Behind the displays of a delivery robot stands a partition of 2 mm aluminium sheet, flat for 778 mm between its two folded sides, which 300 kg of cargo leans on when the robot brakes at 2.4 m/s². Stiffening is to be bonded across its cargo face at four heights, 270 mm apart, 100 pieces a year; any one of them may have to take the whole 730 N in the middle, and should bend by no more than 5 mm and take little of the load space.

Bending decides here, so depth counts more than height. I take rectangular aluminium tube, 40 × 20 mm with a 1.5 mm wall, and stand it with the 40 mm away from the sheet. It is sawn to 778 mm, the full flat width, and needs no other work.

With 730 N in the middle the moment is 730 × 0.778 / 4 = 142 N m. The tube's second moment of area is 33,700 mm⁴, so the stress is 84 MPa and the deflection 3.1 mm, even without help from the sheet. Laid flat, the same tube would bend by 9 mm.

The 20 mm face gives the adhesive a broad, even seat. 6063-T6 stretches with heat just as the aluminium sheet does, so the long bond isn't sheared by hot and cold days.

The model, in CadQuery:

```python
"""Partition rib."""

import cadquery as cq

WIDTH = 800
SHEET, BEND_R = 2, 2
LIP_DEPTH = 7
RIB_D = 40
STIFFENER = 20
STIFFENER_WALL = 1.5
STIFFENER_R = 2


def tube(w, h, length, wall, r):
    outer = cq.Workplane("XY").box(w, h, length).edges("|Z").fillet(r)
    inner = (
        cq.Workplane("XY")
        .box(w - 2 * wall, h - 2 * wall, length)
        .edges("|Z")
        .fillet(r - wall)
    )
    return outer.cut(inner)


RIB_L = WIDTH - 2 * (LIP_DEPTH + BEND_R + SHEET)
depth = RIB_D
length = RIB_L

result = tube(depth, STIFFENER, length, STIFFENER_WALL, STIFFENER_R)
```
